- What it does: two of these carry one anti-tip roller behind a mobile robot, one on each side of the roller.
- Datum: the middle of a 25 x 25 mm square tube that runs across the robot.
- The roller's axle, an M8 bolt, lies 152 mm behind the datum and 45.5 mm below it.
- The roller is 75 mm in diameter with a hub 38 mm wide. It must touch the floor first when the robot leans back.
- The cheeks of a roller stand 39 mm apart, face to face.
- Load: 500 N upward on a roller, shared by its two cheeks.
- There are two rollers, so four cheeks a year. Indoor use.

Each cheek is a cantilever with 250 N at the axle, 139.5 mm behind the tube's rear face. That makes 35 N m at the tube. In 3 mm S235 plate, 42 mm high there, the stress is 34,900 / 882 = 40 MPa. The plate tapers toward the axle, where there is less to carry.

A slot 25.3 mm high lets the cheek slide over the tube from behind. Its arms, 8 mm high, reach along the top and the underside, so the upward load presses on steel and doesn't hang on the welds alone. The slot also sets the height and angle of the cheek without a jig.

Around the 8.3 mm axle hole at least 9 mm of plate remains. The lower edge passes 13.5 mm under the axle, well inside the roller's radius of 37.5 mm, so the rubber meets the floor first. The laser cuts outline, slot and hole in one go.

The model, in OpenSCAD:

```openscad
// Roller cheek, drawn flat.
//
// x runs rearward and y up, from the floor under the robot's drive axle. They are the robot's y and z, which the names and the outline's comment below use. The middle of the square tube, the brief's datum, lies at (178, 123).

$fn = 96;

eps = 0.01;
TUBE = 25;
TIE_Y = 178;
TIE_Z = 123;
ROLLER_Y = 330;
ROLLER_LIFT = 40;
ROLLER_D = 75;
ROLLER_Z = ROLLER_LIFT + ROLLER_D / 2;
CHEEK_T = 3;
CHEEK = [[166, 144], [200, 144], [344, 88], [344, 64], [322, 64], [196, 102], [166, 102]]; // y, z
AXLE_HOLE = 8.3;

// A flat outline through points, with round corners.
module shape(points, radius) {
    offset(r = radius) offset(delta = -radius) // outer corners
        offset(r = -radius) offset(delta = radius) // inner corners
            polygon(points);
}

// Plain holes upward from each point.
module drill(points, d, depth) {
    for (point = points)
        translate([point[0], point[1], point[2] - eps])
            cylinder(d = d, h = depth + 2 * eps);
}

difference() {
    linear_extrude(CHEEK_T)
        difference() {
            shape(CHEEK, 4);
            translate([TIE_Y + TUBE / 2 - 2 * TUBE, TIE_Z - (TUBE + 0.3) / 2])
                square([2 * TUBE, TUBE + 0.3]); // forks over the square tube
        }
    drill([[ROLLER_Y, ROLLER_Z, 0]], AXLE_HOLE, CHEEK_T);
}
```
